Twelve power switches on a drone's motor controller need cooling by the air that flows fore and aft under its cover.

Datum: middle of the board's M3 screw square, 30.5 mm, at the top of the rubber grommets on which the part rests; x sideways, y along the flow.
- Switches are centred at x = ±15.6 and y = ±2.9, ±8.7 and ±21.8 mm. Their tops are 1.6 mm below the datum, and soft insulating pads of 6 x 5.2 mm fill the gap.
- Spacers, 6 mm across and 8 mm long, stand on the part round the screws. Above them 2.6 mm grommets carry the next board.
- A plug 12 mm wide, centred at x = -1.75 mm on the front edge, rises 0.4 mm above the datum.
- Motor leads run close outside x = ±19 mm.
- Each motor channel carries up to 55 A; the air may be at 40 °C.

2,000 a year.

The section can stay the same all along the airflow, so an extrusion gives the fins at no machining cost. It is 6063-T6 aluminium, sawn to 49 mm, which just covers the outermost pads. Four 3.4 mm holes are drilled for the screws.

Two flat feet, 1.5 mm thick, lie over the rows of switches and reach out to x = ±18.6 mm, the pads' outer edge. Between them the floor arches up by 0.8 mm and clears the plug by 0.4 mm.

Eight fins stand on the arch, 1 mm thick with 2.1 mm gaps. They are 5.5 mm high and add about 8 x 2 x 5.5 x 49 = 4,300 mm² of surface. The outer fins stop 0.9 mm short of the spacers. Above the fins 4.3 mm stays open below the next board. The temperature at 55 A is still to be tested.

The part in CadQuery (millimetres):

```python
"""Heat sink. Sits on the speed controller's grommets, with its fins along the airflow."""

import cadquery as cq

STACK_PITCH = 30.5
SINK_HALF, SINK_L, SINK_T, SINK_ARCH, SINK_H = 18.6, 49, 1.5, 0.8, 7.8  # the arch clears the harness plug
SINK_FINS = 8
SINK_FIN_T = 1
SINK_PITCH = 3.1
SINK_HOLE = 3.4


def closed(half):
    """A whole outline from its port half."""
    return [*half, *[(-x, y) for x, y in reversed(half)]]


def sink_profile():
    """Two feet over the rows of switches, and an arch with the fins between them."""
    half, floor = [], SINK_ARCH + SINK_T
    for k in range(SINK_FINS // 2):
        near, far = [(k + 0.5) * SINK_PITCH + way * SINK_FIN_T / 2 for way in (-1, 1)]
        half += [(near, floor), (near, SINK_H), (far, SINK_H), (far, floor if k < SINK_FINS // 2 - 1 else SINK_T)]
    half += [(SINK_HALF, SINK_T), (SINK_HALF, 0), (near, 0), (near - SINK_ARCH, SINK_ARCH)]
    return closed(half)


holes = (
    cq.Workplane("XY")
    .rarray(STACK_PITCH, STACK_PITCH, 2, 2)
    .circle(SINK_HOLE / 2)
    .extrude(SINK_T)
)

result = (
    cq.Workplane("XZ")
    .polyline(sink_profile())
    .close()
    .extrude(SINK_L / 2, both=True)
    .edges("|Y")
    .fillet(0.4)
    .cut(holes)
)
```
